- White front cover of a robot's column, round a display.
- Datum: robot's centre, x forward, z from the floor.
- Below: a tub, top at z = 320, 506 x 434 mm in plan with 113 mm corners; the cover must flow into it.
- Above: a neck from z = 1,045, with its face at x = 252, 14 mm corners centred at y = ±122, and cheeks slanted 25 degrees. A recess in the cover's face can carry on into it.
- Behind: a liner that ends at x = 221.7. Its screw seats end at x = 220, at y = ±70, z = 450, 625 and 1,033, for 4.2 mm thread-forming screws from behind.
- Display: glass 194 x 345 mm centred at z = 839, front at x = 240; a gasket on its case needs a face at x = 237.
- Uprights inside reach x = 247 at y = ±111 to ±125.
- Spills, cleaning, knocks. 1,000 a year.

The shape flows from a wide tub into a narrow column, which bent sheet can't do, so it is moulded in ABS with a 3 mm wall. The program measures that wall level, not square to the slope, so it thins in the flare, to about 2 mm at the rear tips of the foot; ABS housings are often no thicker. The mould opens forward; the slanted cheeks give it ample draft.

The display's glass and gasket fix a panel at x = 240, outside, and 237, inside. I sink it as a recess 202 mm wide. The column's edges then stand 12 mm ahead of the glass and take knocks first, while the corners outside the recess leave room for the uprights. The recess ends below in a steep sill that sheds spills, and runs out through the top to meet the neck.

The display's opening has 1 mm of room all round, with a narrow ledge beneath it. Six bosses, 17 mm long, meet the liner's seats, so no screw shows in front. The gate sits in a 0.5 mm pocket in the upper edge and is trimmed, so its stub clears the neck.

The model, in build123d:

```python
"""Column shell."""

from functools import cache
from math import cos, radians, sin, sqrt, tan
from build123d import *

WALL = 3
SEAM = 0.3
COVE = WALL / 2
GATE_POCKET_W, GATE_POCKET_DEPTH = 9, 0.5  # a gate in a seam is sunk, so that its vestige clears the neighbour
DRAFT = 0.8  # degrees, on bosses and wells
BOSS_D, BOSS_PILOT = 8.4, 3.3  # for 4.2 thread-forming screws
BASE_L, BASE_W, BASE_R = 516, 444, 118
CORNER_X, CORNER_Y = BASE_L / 2 - BASE_R, BASE_W / 2 - BASE_R
TUB_TOP = 320
TUB_SHOULDER = 5
TUB_SECTION = (BASE_L / 2 - TUB_SHOULDER, CORNER_Y, BASE_R - TUB_SHOULDER, 1)
COLUMN_SECTION, COLUMN_SEAM = (252, 122, 14, 25), 222
FLARE_TOP, FLARE_ROWS = 400, 9
COLUMN_TOE, COLUMN_SWEEP_TOP = 172, 392
COLUMN_TOP = 1045
LINER_X = 202
RECESS_X, RECESS_W, RECESS_Z, RECESS_SILL = 240, 202, 406, 2.4
DISPLAY_W, DISPLAY_H, DISPLAY_Z = 194, 345, 839  # 15.6 inch
SILL_Z, SILL_H, SILL_T = DISPLAY_Z - DISPLAY_H / 2 - 4, 5, 2  # the ledge between the display and the plain panel
COLUMN_SCREWS, COLUMN_WELL = [(y, z) for z in (450, 625, 1033) for y in (70, -70)], 18
COLUMN_GATE = (RECESS_X - WALL / 2, 0, COLUMN_TOP - SEAM)
NECK_TOP = 1241
DOWN = (Align.CENTER, Align.CENTER, Align.MAX)


def facing(point, way):
    """A place whose z points the given way; its x lies across the robot, or forward if z does."""
    return Plane(point, (1, 0, 0) if way[1] else (0, 1, 0), way).location


def peg(d, length):
    """A drafted boss or core pin: its small end on z = 0, its root below."""
    with BuildPart() as body:
        Cone(d / 2 + length * tan(radians(DRAFT)), d / 2, length, align=DOWN)
    return body.part


def pilot(d, depth):
    """The drafted hole of a thread-forming screw, down from z = 0."""
    taper = depth / 2 * tan(radians(0.55))
    with BuildPart() as hole:
        Cone(d / 2 - taper, d / 2 + taper, depth, align=DOWN)
    return hole.part


def rib(length, height, top=1.4):
    """A drafted rib along x, standing on z = 0."""
    root = 2 * height * tan(radians(0.6))
    with BuildPart() as body:
        with BuildSketch():
            Rectangle(length + root, top + root)
        with BuildSketch(Plane.XY.offset(height)):
            Rectangle(length, top)
        loft(ruled=True)
    return body.part


def half_width(section, x):
    """How far a section reaches to each side at x."""
    face, cy, r, slant = section
    ahead, a = x - (face - r), radians(slant)
    return cy + (sqrt(r * r - ahead * ahead) if ahead > r * sin(a) else (r - ahead * sin(a)) / cos(a))


def outline(section, z, back, way, wall=0):
    """A flat face, round corners and slanted cheeks that run to x = back; way -1 turns it to the rear."""
    face, cy, r, slant = section
    cx, r, a = face - r, r - wall, radians(slant)
    wide, corner = half_width((cx + r, cy, r, slant), back), (cx + r * sin(a), cy + r * cos(a))
    with BuildSketch(Plane((0, 0, z), (way, 0, 0), (0, 0, 1))) as sketch:
        with BuildLine():
            Line((cx + r, -cy), (cx + r, cy))
            RadiusArc((cx + r, cy), corner, -r)
            Polyline(corner, (back, wide), (back, -wide), (corner[0], -corner[1]))
            RadiusArc((corner[0], -corner[1]), (cx + r, -cy), -r)
        make_face()
    return sketch.sketch


def flare(section, z):
    """The section at z, on the way from the tub's plan to a column's."""
    share = sin(radians(90 * (z - TUB_TOP) / (FLARE_TOP - TUB_TOP)))
    return tuple(a + (b - a) * share for a, b in zip(TUB_SECTION, section))


def flare_levels(start=TUB_TOP + SEAM):
    return [start + (FLARE_TOP - start) * k / (FLARE_ROWS - 1) for k in range(FLARE_ROWS)]


def bay(seam, toe, top, way):
    """The room cut away behind the shell, from the side: the shell's rear edge comes down the column and sweeps into the tub's rim."""
    with BuildPart() as room:
        with BuildSketch(Plane((0, way * 400, 0), (way, 0, 0), (0, -way, 0))):
            with BuildLine():
                Polyline((toe, TUB_TOP + 1.5), (toe, 200), (0, 200), (0, 1300), (seam, 1300), (seam, top))
                TangentArc((seam, top), (toe, TUB_TOP + 1.5), tangent=(0, -1))
            make_face()
        extrude(amount=800)
    return room.part


def column_bay():
    return bay(COLUMN_SEAM, COLUMN_TOE, COLUMN_SWEEP_TOP, 1)


def gate_pocket(gate):
    """Across the edge of a wall that faces along x."""
    with BuildPart() as pocket:
        with Locations(gate):
            Box(3 * WALL, GATE_POCKET_W, 2 * GATE_POCKET_DEPTH)
    return pocket.part


def recess(wall):
    """It rises from a sloping sill up the column, and runs on into the neck."""
    with BuildPart() as room:
        for rise in (0, 18):
            low = RECESS_Z - RECESS_SILL * rise - 0.2 * wall
            with BuildSketch(Plane.YZ.offset(RECESS_X - wall + rise)):
                with Locations((0, (low + NECK_TOP) / 2)):
                    RectangleRounded(RECESS_W + 1.4 * rise + wall, NECK_TOP - low, 5 + 0.7 * rise + wall / 2)
        loft(ruled=True)
        if not wall:
            fillet(room.faces().sort_by(Axis.X)[0].edges(), COVE)
    return room.part


@cache
def column_body(wall=0):
    with BuildPart() as body:
        loft([outline(flare(COLUMN_SECTION, z), z, CORNER_X - 20, 1, wall) for z in flare_levels()])
        extrude(outline(COLUMN_SECTION, FLARE_TOP, CORNER_X - 20, 1, wall), amount=COLUMN_TOP - SEAM - FLARE_TOP, dir=(0, 0, 1))
        add(recess(wall), mode=Mode.SUBTRACT)
        if wall == WALL:
            fillet(body.edges(Select.NEW).filter_by_position(Axis.Z, TUB_TOP, COLUMN_TOP - WALL), COVE)
    return body.part


length = RECESS_X - WALL - LINER_X - COLUMN_WELL
with BuildPart() as shell:
    add(column_body())
    with Locations(facing((RECESS_X, 0, SILL_Z), (1, 0, 0))):
        add(rib(RECESS_W + 2 * SILL_H, SILL_H, SILL_T))
    add(column_bay(), mode=Mode.SUBTRACT)
    add(column_body(WALL), mode=Mode.SUBTRACT)
    add(gate_pocket(COLUMN_GATE), mode=Mode.SUBTRACT)
    with Locations((RECESS_X, 0, DISPLAY_Z)):
        Box(3 * WALL, DISPLAY_W + 2, DISPLAY_H + 2, mode=Mode.SUBTRACT)
    with Locations([facing((LINER_X + COLUMN_WELL, y, z), (-1, 0, 0)) for y, z in COLUMN_SCREWS]):
        add(peg(BOSS_D, length + 1))
        add(pilot(BOSS_PILOT, length), mode=Mode.SUBTRACT)

result = shell.part
```
